Each power module uses three of these, 600,000 a year. Two stand on the drains of the output rectifiers and shed heat into the passing air; the third carries 16 A beside the board's own copper.

- Board: 1.6 mm thick, with three plated holes of 2.2 mm in a row, 3.8 mm apart.
- Room: 29 mm above the board, 5.7 mm below it.
- It must stand upright by itself from insertion until it is soldered, without a jig.
- Solder has to rise through the holes.
- Air up to 50 °C.

Heat and current both ask for copper, and a flat blank needs no bending: 1.2 mm sheet, stamped in a progressive die, tumbled and tinned for soldering.

The plate is 10.6 mm wide and 18 mm high. Its two faces give about 380 mm² to the air, and 16 A through the 21.6 mm² section is only 0.74 A/mm². The legs are the narrow spot: the current comes in by one end leg and leaves by the other, at up to 6.8 A/mm² in 2.34 mm². Over the board's 1.6 mm that makes only about 3 mW in each.

The three legs hold it up. Each is 1.95 x 1.2 mm, so it measures 2.29 mm across its corners and presses 0.09 mm into a 2.2 mm hole. Only the corners bite; the solder rises along the flats. Round pins filling the hole would leave it no way up. Tumbling may therefore take off the burrs but not the corners: rounded by 0.05 mm they still press 0.05 mm, rounded by 0.12 mm they no longer press at all. The drawing must limit the legs' corners to 0.05 mm.

The legs are 2.8 mm long and end 1.2 mm below the board, with tips rounded by 0.6 mm to lead them in. The top corners are rounded by 1.5 mm.

The part in OpenSCAD (millimetres):

```openscad
// Bus bar.

$fn = 96;

BUS_T = 1.2;
BUS_H = 18;
BUS_PITCH = 3.8;
BUS_END = 1.5;
BUS_LEG = 1.95;  // press fit, 0.09 over the hole across the corners: it holds the bar upright, and the solder rises along the flats
BUS_LEGS = 3;
LEAD_L = 2.8;
BAR_R = 1.5;   // top corners of the bar
LEAD_R = 0.6;  // tips of the leads
eps = 0.01;

// The legs of a bar, about its middle.
legs = [for (k = [0 : BUS_LEGS - 1]) (k - (BUS_LEGS - 1) / 2) * BUS_PITCH];
bar_w = 2 * (legs[BUS_LEGS - 1] + BUS_END);

module bar() {
    hull() {
        translate([-bar_w / 2, 0])
            square([bar_w, BUS_H - BAR_R]);
        for (side = [-1, 1])
            translate([side * (bar_w / 2 - BAR_R), BUS_H - BAR_R])
                circle(r = BAR_R);
    }
}

module lead() {
    hull() {
        translate([-BUS_LEG / 2, LEAD_R - LEAD_L])
            square([BUS_LEG, LEAD_L - LEAD_R + eps]);
        for (side = [-1, 1])
            translate([side * (BUS_LEG / 2 - LEAD_R), LEAD_R - LEAD_L])
                circle(r = LEAD_R);
    }
}

rotate([90, 0, 0])
    linear_extrude(height = BUS_T, center = true)
        union() {
            bar();
            for (x = legs)
                translate([x, 0])
                    lead();
        }
```
